- Fixed half of a vibrating tray drive. A magnet on it pulls an 11 to 12.5 kg tray unit 1.5 mm to and fro at 50 Hz. The base should move less than half as far as the tray.
- Datum: the part's centre, y to the rear.
- Two leaf springs, 118 mm wide, seat on its ends, 320 mm apart along y, leaning 20 degrees rearward as they rise. Clamps 32 mm high hold each with two M8 screws at x = ±35. Each leaf pulls up to 380 N.
- Magnet on top: four M6 screws at x = ±48, y = 20 and 70.
- An 8.6 kg counterweight on each side: two M10 screws at y = 90 and 122, mid-height.
- Two 40 mm rubber buffers below, M8, at x = ±40, y = -55.
- Magnet mass 1.9 kg. Dry room, under covers.
- 120 a year.

Weight is useful here, because the base moves in inverse proportion to its mass. A steel bar 320 x 120 x 30 mm weighs 9.0 kg and brings the fixed side to 28 kg with magnet and counterweights, over twice the tray. In aluminium the bar would weigh 3.1 kg.

The bar is cut from flat stock with both ends sawn at 20 degrees, so the saw cut itself sets the springs' lean. At that angle a 30 mm bar gives a 31.9 mm face, which matches the 32 mm clamps. The 120 mm width leaves the 118 mm leaves 1 mm inside each flank, clear of the counterweights.

The end threads are M8, 18 mm deep and square to the sloping faces. M10 threads go 22 mm into the flanks, with 10 mm of steel above and below. The buffer screws pass through 9 mm holes. Paint protects the steel.

CAD program (CadQuery, mm):

```python
"""Vibrator base."""

from math import cos, radians, sin, tan
import cadquery as cq

BOTH = (-1, 1)


def sind(angle):
    return sin(radians(angle))


def cosd(angle):
    return cos(radians(angle))


def tand(angle):
    return tan(radians(angle))


PITCH = {3: 0.5, 4: 0.7, 5: 0.8, 6: 1, 8: 1.25, 10: 1.5, 16: 2}
CORE = {3: 2.5, 4: 3.3, 5: 4.2, 6: 5, 8: 6.8, 10: 8.5, 16: 14}
CLEAR = {3: 3.4, 4: 4.5, 5: 5.5, 6: 6.6, 8: 9, 10: 11}
THROW = 20
BUFFER_D = 40
BLOCK_L, BLOCK_W, BLOCK_H = 320, 120, 30
WEIGHT_SCREW_Y = (90, 122)
BUFFERS = [(s * (BLOCK_W - BUFFER_D) / 2, -55) for s in BOTH]
LEAF_SCREW_X = 35
MAGNET_SCREWS = [(48 * s, y) for s in BOTH for y in (20, 70)]


def drill(body, plane, points, d, depth):
    return body.copyWorkplane(cq.Workplane(plane)).pushPoints(points).hole(d, depth)


def tap(body, plane, points, m, depth):
    """Blind threads, drilled three pitches deeper."""
    body = drill(body, plane, points, m, depth)
    return drill(body, plane, points, CORE[m], depth + 3 * PITCH[m])


def spring_block():
    """A bar whose ends are sawn to the lean of the leaf springs."""
    lean = BLOCK_H / 2 * tand(THROW)
    ends = [(e * BLOCK_L / 2 + up * lean, up * BLOCK_H / 2) for e, up in ((-1, -1), (1, -1), (1, 1), (-1, 1))]
    block = cq.Workplane("YZ").polyline(ends).close().extrude(BLOCK_W / 2, both=True)
    for e in BOTH:
        end = cq.Plane(origin=(0, e * BLOCK_L / 2, 0), xDir=(1, 0, 0), normal=(0, e * cosd(THROW), -e * sind(THROW)))
        block = tap(block, end, [(s * LEAF_SCREW_X, 0) for s in BOTH], 8, 18)
    return block


top = cq.Plane(origin=(0, 0, BLOCK_H / 2), xDir=(1, 0, 0), normal=(0, 0, 1))

part = spring_block()
part = drill(part, top, BUFFERS, CLEAR[8], BLOCK_H)
part = tap(part, top, MAGNET_SCREWS, 6, 13)
for s in BOTH:
    side = cq.Plane(origin=(s * BLOCK_W / 2, 0, 0), xDir=(0, 1, 0), normal=(s, 0, 0))
    part = tap(part, side, [(y, 0) for y in WEIGHT_SCREW_Y], 10, 22)

result = part
```
